Seven windows on a timer's face must each show one of four printed numerals. The plate behind them is carried by three cranks that turn together, so it moves on a circle of 2.5 mm radius without rotating. It rests at the four diagonal positions. Origin: the knob's axis, x right, y up.

- Crank axes: (-17, -8), (16, -3.2) and (-6, 15), with 1.8 mm pins.
- Windows: 3.3 wide x 2.6 high, upright, on a 12.6 mm radius over 250 degrees, centred at the top. No gap may show at any position.
- Fixed in the plate's level: the knob's 10 mm collar at the origin, an 11.2 mm disc at (0.5, -15.8), and 5.2 mm shoulders at (±17, -17) and (16.5, 15.7).
- Height: 1.0 mm between the cranks' faces and the cover, running play included.

It turns by hand through light gearing, so keep friction low. 200,000 a year.

The plate is moulded in acetal, 0.8 mm thick, which leaves 0.2 mm under the cover and slides easily on the cranks.

Three holes of 1.9 mm take the pins. Two cranks alone could flip over where their arms line up with the plate; a third one out of line prevents it.

The outline follows from the motion. A window's corner is 2.1 mm from its centre and the plate moves 2.5 mm, so the ring must cover radii from 8.0 to 17.2 mm. It runs from 7.8 to 17.3 mm. The inner edge is the collar's 5.0 mm radius plus 2.5 mm of throw and 0.3 mm of room. The same sum gives an 8.4 mm radius round the disc.

Between these two cut-outs only thin points would be left, so a 9 mm gap removes them and makes a horseshoe. Its foot is cut straight at y = -11.3. The lowest windows end at y = -8.5, so they need it at -10.3 in the four rest positions, but at -11.0 when the plate passes the top of its circle. A foot at y = -10.6 would do for the rests, but between them a gap of up to 0.4 mm would show at the windows' lower edge. At the bottom of its circle the foot reaches y = -13.8, and still clears the shoulders, which begin at -14.4. Rounded ears 4.2 mm wide reach out to the pins.

The model, in build123d:

```python
"""Numeral plate. A horseshoe on three crank pins: it orbits without turning, clear of spindle (the knob's collar) and unit wheel (the 11.2 mm disc).

Drawn about its own centre, which in use circles the knob's axis at 2.5 mm. x right, y up, z toward the user from the panel; the cranks' faces are at z = 4.
"""

from build123d import *

FINE_PLAY = 0.1  # across the small axles and pins of the displays
COLLAR_D = 10
SCALE_AT = Vector(-17, -17)
UNIT_AT = Vector(17, -17)
LETTER_DISC_D = 11.2
MODULE = 0.5
PINION_TEETH, IDLER_TEETH = 18, 15  # crank wheel and unit wheel have as many as the pinions
CRANK_WAY, WHEEL_WAY = 90, 176  # they lie that way from their pinions
DISC_T = 0.8
THROW = 2.5
CRANK_PIN_D = 1.8
GUIDES = [Vector(16, -3.2), Vector(-6, 15)]
NUMERAL_D, NUMERAL_Z, EAR_D = 34.6, 4, 4.2
UNIT_GAP_W, NUMERAL_FOOT, SWING_ROOM = 9, -11.3, 0.3  # the foot covers the lowest windows even at the top of the circle


def polar(radius, angle):
    return Vector(radius, 0).rotate(Axis.Z, angle)


CRANK_AT = SCALE_AT + polar(MODULE * PINION_TEETH, CRANK_WAY)
CRANKS = [CRANK_AT, *GUIDES]
IDLER_AT, WHEEL_AT = (UNIT_AT + polar(k * MODULE * (PINION_TEETH + IDLER_TEETH) / 2, WHEEL_WAY) for k in (1, 2))


def level(z):
    return Plane.XY.offset(z)


with BuildPart() as plate:
    with BuildSketch(level(NUMERAL_Z)):
        Circle(NUMERAL_D / 2)
        split(bisect_by=Plane.ZX.offset(NUMERAL_FOOT))
        for at in CRANKS:
            SlotCenterPoint(at * 0.9, at, EAR_D)
        with Locations(*CRANKS):
            Circle((CRANK_PIN_D + FINE_PLAY) / 2, mode=Mode.SUBTRACT)
        for at, diameter in (((0, 0), COLLAR_D), (WHEEL_AT, LETTER_DISC_D)):
            with Locations(at):
                Circle(diameter / 2 + THROW + SWING_ROOM, mode=Mode.SUBTRACT)
        Rectangle(UNIT_GAP_W, NUMERAL_D, align=(Align.CENTER, Align.MAX), mode=Mode.SUBTRACT)
    extrude(amount=DISC_T)

result = plate.part
```
